Two identical pinions, one at each end of a steel shaft, turn a toy car's joints. The rear one is also driven by an overload clutch. Distances are from the shaft's middle.

- Shaft: Ø2.3 knurled to Ø2.5 from 18.8 to 25, then 1.8 mm square, its corners rounded to Ø2.3, to 33.6.
- Joint's ring gear: 32 teeth, module 0.75, 20°, unshifted, axis 15.2 mm away, 30.3 to 34.3; a Ø26 flange follows it.
- Bearing in the body: Ø8.2, 27.1 to 28.2; it also locates the shaft endways.
- Clutch dog: Ø12.8, bore Ø6, slides between 18.3 and 21.2. It drives through four rim notches, 3.2 mm wide, from 4.9 mm radius outwards.
- Clutch gear, behind the dog: face at 18.2. Its ramps, 3.4 to 4.6 mm from the axis, rise to 18.8.
- Clutch spring: 8 mm outside, 6.4 mm inside, seat at 25.6, up to 17 N.
- Torque 0.095 N·m. Both pinions' teeth must line up.

400,000 a year.

At 0.095 N·m the teeth carry 0.095 / 0.003 = 32 N, and the claws stand free for 7 mm. That asks for a stiff, strong plastic, so the piece is moulded in PA6 with 30% glass.

It has 8 teeth of module 0.75, shifted out by 0.3 against undercut and filleted at the roots. They are 4 mm long and end 0.4 mm before the flange. The journal beside them is 8 mm across.

A collar of 12.8 mm has two uses: the spring sits on one side, and the other runs against the bearing and locates the shaft. From it a 5.7 mm hub and four claws reach inwards. The spring fits between them, and the dog slides on the hub.

The bore is round, 2.28 mm, where the knurl grips. Then it becomes a 1.84 mm square that sets the teeth's angle. The step between them stops on the shaft's shoulder, so pressing needs no gauge.

CAD program (CadQuery, mm):

```python
"""Twist pinion. Hub and claws for the clutch dog, a collar that seats the spring and locates the shaft, journal and teeth.
The square hole puts its teeth in line with those of its twin, and the step in its bore stops on the shaft's shoulder.
z = 0 is at the claws' tips, 18.6 from the shaft's middle, and z points to the shaft's near end."""

import math
import cadquery as cq

RIB = 1.2
DRAFT = 1.0
RIB_DRAFT = 0.6
PLAY = 0.2
BEND_X = 48
ELBOW_END = 17.7
BODY_FLANGE = (12.7, 13.7)
NECK_FLANGE = 1.6
SHIFT = 0.3
PINION_ADDENDUM = 0.96
PINION_BACKLASH = 0.03
RING_MODULE = 0.75
Z_TWIST = 8
ROOT_FILLET = 0.2
SEAT_PLAY = 0.04
END_FLOAT = 0.2
TWIST_D = 2.5
SQUARE = 1.8
SQUARE_FROM = 25
KNURL_BORE = 2.28
DOG_D = 12.8
DOG_HUB = 5.8
CLAW_R = 5
CLAW_W = 3
CLAW_X, TWIST_JOURNAL_X, TWIST_JOURNAL_D, RING_GAP = 18.6, 25.6, 8.1, 0.4


def sin(a):
    return math.sin(math.radians(a))


def cos(a):
    return math.cos(math.radians(a))


def tan(a):
    return math.tan(math.radians(a))


def post(d, root, tip, draft=DRAFT):
    """A round boss: d across at its tip, and wider toward its root."""
    high = abs(tip - root)
    return cq.Solid.makeCone(d / 2 + high * tan(draft), d / 2, high, cq.Vector(0, 0, root), cq.Vector(0, 0, tip - root))


def teeth(count, z, high, module):
    """An involute gear from height z, with a tooth on +x."""
    pitch = module * count / 2
    base, root, tip = pitch * cos(20), pitch + module * (SHIFT - 1.25), pitch + module * (SHIFT + PINION_ADDENDUM)
    middle = (base + tip) / 2

    def involute(r):
        a = math.acos(base / r)
        return math.degrees(math.tan(a) - a)

    def half(r):
        thick = module * (math.pi / 2 + 2 * SHIFT * tan(20)) - PINION_BACKLASH
        return math.degrees(thick / (2 * pitch)) + involute(pitch) - involute(r)

    def spot(r, a):
        return (r * cos(a), r * sin(a))

    outline = cq.Workplane("XY", origin=(0, 0, z))
    for k in range(count):
        at = 360 * k / count
        start = spot(root, at - half(base))
        outline = outline.lineTo(*start) if k else outline.moveTo(*start)
        outline = (
            outline.lineTo(*spot(base, at - half(base)))
            .threePointArc(spot(middle, at - half(middle)), spot(tip, at - half(tip)))
            .lineTo(*spot(tip, at + half(tip)))
            .threePointArc(spot(middle, at + half(middle)), spot(base, at + half(base)))
            .lineTo(*spot(root, at + half(base)))
        )
    return (
        outline.close()
        .extrude(high)
        .edges("|Z")
        .filter(lambda e: math.hypot(e.Center().x, e.Center().y) < root + 0.01)
        .fillet(ROOT_FILLET)
    )


def claws(root, tip):
    """Four bars for the dog's notches, CLAW_R from the axis, wider toward their root."""
    high = abs(tip - root)
    spread = 2 * high * tan(RIB_DRAFT)
    return (
        cq.Workplane(cq.Plane((0, 0, root), (1, 0, 0), (0, 0, tip - root)))
        .polarArray((CLAW_R + DOG_D) / 2, 45, 360, 4)
        .rect(DOG_D - CLAW_R + spread, CLAW_W + spread)
        .extrude(high, taper=RIB_DRAFT)
    )


NECK_BACK = BEND_X - ELBOW_END - PLAY - NECK_FLANGE - 0.2

journal, step, gear, end = (x - CLAW_X for x in (TWIST_JOURNAL_X, SQUARE_FROM, BEND_X - ELBOW_END - RING_GAP, BEND_X - BODY_FLANGE[1] - RING_GAP))

square_hole = (
    cq.Workplane("XY", origin=(0, 0, step))
    .rect(SQUARE + SEAT_PLAY, SQUARE + SEAT_PLAY)
    .extrude(end)
    .edges("|Z")
    .fillet(0.2)
)
bore = cq.Workplane("XY").circle(KNURL_BORE / 2).extrude(step)

result = (
    claws(journal, 0)
    .intersect(cq.Workplane(obj=post(DOG_D - 0.3, journal, 0, RIB_DRAFT)))
    .union(cq.Workplane(obj=post(DOG_HUB - 0.1, journal, 0, RIB_DRAFT)))
    .union(cq.Workplane(obj=post(DOG_D, journal, NECK_BACK - RIB - END_FLOAT - CLAW_X)))
    .union(cq.Workplane(obj=post(TWIST_JOURNAL_D - 0.1, journal, gear, RIB_DRAFT)))
    .union(teeth(Z_TWIST, gear, end - gear, RING_MODULE))
    .cut(square_hole)
    .cut(bore)
    .cut(cq.Workplane(obj=cq.Solid.makeCone(TWIST_D / 2 + 0.3, 0.5, TWIST_D / 2 - 0.2)))
)
```
